An intermediate shaft in the three-stage spur gearbox of a 24 V actuator. It carries torque from the motor-side wheel to the next wheel. Datum: inner face of the rear bush, z forward.

1. Runs in two oil-soaked sintered bronze bushes, bore 8, length 8, their inner faces 21.5 mm apart.
2. Carries the motor-side wheel: bore 10, width 8, with a 3 × 3 × 6 key. It must run within the motor pinion's teeth, z 11.25 to 21.25.
3. Drives a 45-tooth wheel, module 1, 20°, profile shift −0.3, at z 1.25 to 9.25 and 30 mm centre distance.
4. Torque up to 1 N m at about 1,355 rpm, both ways.
5. 4,000 a year.

Centre distance and wheel fix the teeth: 2 × 30 / 1 − 45 = 15. An unshifted 15-tooth pinion would be undercut, so it gets a shift of +0.3, which balances the wheel's −0.3.

The pinion is cut on the shaft itself. A separate one would need its own bore and key inside a 13 mm root circle. The teeth are 12 mm long, so they cover the driven wheel with float to spare, and their end is the shoulder for the keyed wheel.

The wheel's seat is 10.03 mm for a light press, and the journals are 7.96 mm. Shoulders 21 mm apart leave 0.25 mm of play at each bush.

The tooth force is 1,000 / 7.5 = 133 N. Case-hardened 16MnCr5 gives the teeth and journals a hard surface. The shaft is turned, hobbed, hardened and ground, with reliefs 0.25 mm deep at the shoulders for the grinding wheel.

The model, in CadQuery:

```python
"""First shaft. z runs forward from its rear shoulder, which lies 0.25 mm in front of the brief's datum with the play shared evenly."""

from math import acos, cos, pi, radians, sin, tan
import cadquery as cq

SECOND = (1, 15, 45)
SHIFT, BACKLASH = 0.3, 0.06
SHAFT_D, SHAFT_END, SHAFT_TEETH, SHAFT_SEAT = 8, 7.5, 12, 9
SHAFT_SPAN = SHAFT_TEETH + SHAFT_SEAT
ROOT_R, RELIEF_DEEP = 0.5, 0.25  # radius and depth of the grinding wheel's relief at each shoulder
WHEEL_BORE = 10
WHEEL_KEY = (3, 6, 1.8, 1.4)
PRESS = 0.03
SLIP = 0.04


def spin(profile):
    """Revolves (r, z) points about z."""
    return cq.Workplane("XZ").polyline(profile).close().revolve(360, (0, 0, 0), (0, 1, 0))


def wheel_relief(r, z):
    return cq.Workplane("XZ").moveTo(r - RELIEF_DEEP + ROOT_R, z).circle(ROOT_R).revolve(360, (0, 0, 0), (0, 1, 0))


def key_seat(key, shaft_d, z):
    return cq.Workplane("YZ", origin=(shaft_d / 2 - key[2], 0, z)).slot2D(key[1], key[0], 90).extrude(key[0])


def teeth(module, count, shift):
    """Involute teeth of 20 degrees, the first one on +x."""
    pitch = module * count / 2
    base, tip, root = pitch * cos(radians(20)), pitch + module * (1 + shift), pitch - module * (1.25 - shift)
    involute = lambda r: tan(acos(base / r)) - acos(base / r)
    half = lambda r: (module * (pi / 2 + 2 * shift * tan(radians(20))) - BACKLASH) / 2 / pitch + involute(pitch) - involute(r)
    polar = lambda r, a: (r * cos(a), r * sin(a))
    foot = max(base, root + 0.45 * module)
    flank = [(r, half(r)) for r in (foot + (tip - foot) * (k / 5) ** 1.5 for k in range(6))]
    outline = cq.Workplane("XY").moveTo(*polar(foot, -half(foot)))
    for k in range(count):
        turn = 2 * pi * k / count
        outline = (
            outline
            .spline([polar(r, turn - h) for r, h in flank[1:]], includeCurrent=True)
            .threePointArc(polar(tip, turn), polar(tip, turn + half(tip)))
            .spline([polar(r, turn + h) for r, h in flank[-2::-1]], includeCurrent=True)
            .threePointArc(polar(root, turn + pi / count), polar(foot, turn + 2 * pi / count - half(foot)))
        )
    return outline.close()


stage = SECOND

r, seat, end = (SHAFT_D - SLIP) / 2, (WHEEL_BORE + PRESS) / 2, SHAFT_SPAN + SHAFT_END
shaft = spin([(0, -SHAFT_END), (r - 0.5, -SHAFT_END), (r, 0.5 - SHAFT_END), (r, 0), (seat, 0), (seat, SHAFT_SPAN - 0.3), (seat - 0.3, SHAFT_SPAN), (r, SHAFT_SPAN), (r, end - 0.5), (r - 0.5, end), (0, end)])
shaft = shaft.union(teeth(stage[0], stage[1], SHIFT).extrude(SHAFT_TEETH))
for z, neck in ((-ROOT_R, r), (SHAFT_TEETH + ROOT_R, seat), (SHAFT_SPAN + ROOT_R, r)):
    shaft = shaft.cut(wheel_relief(neck, z))
shaft = shaft.cut(key_seat(WHEEL_KEY, WHEEL_BORE, SHAFT_TEETH + SHAFT_SEAT / 2))

result = shaft
```
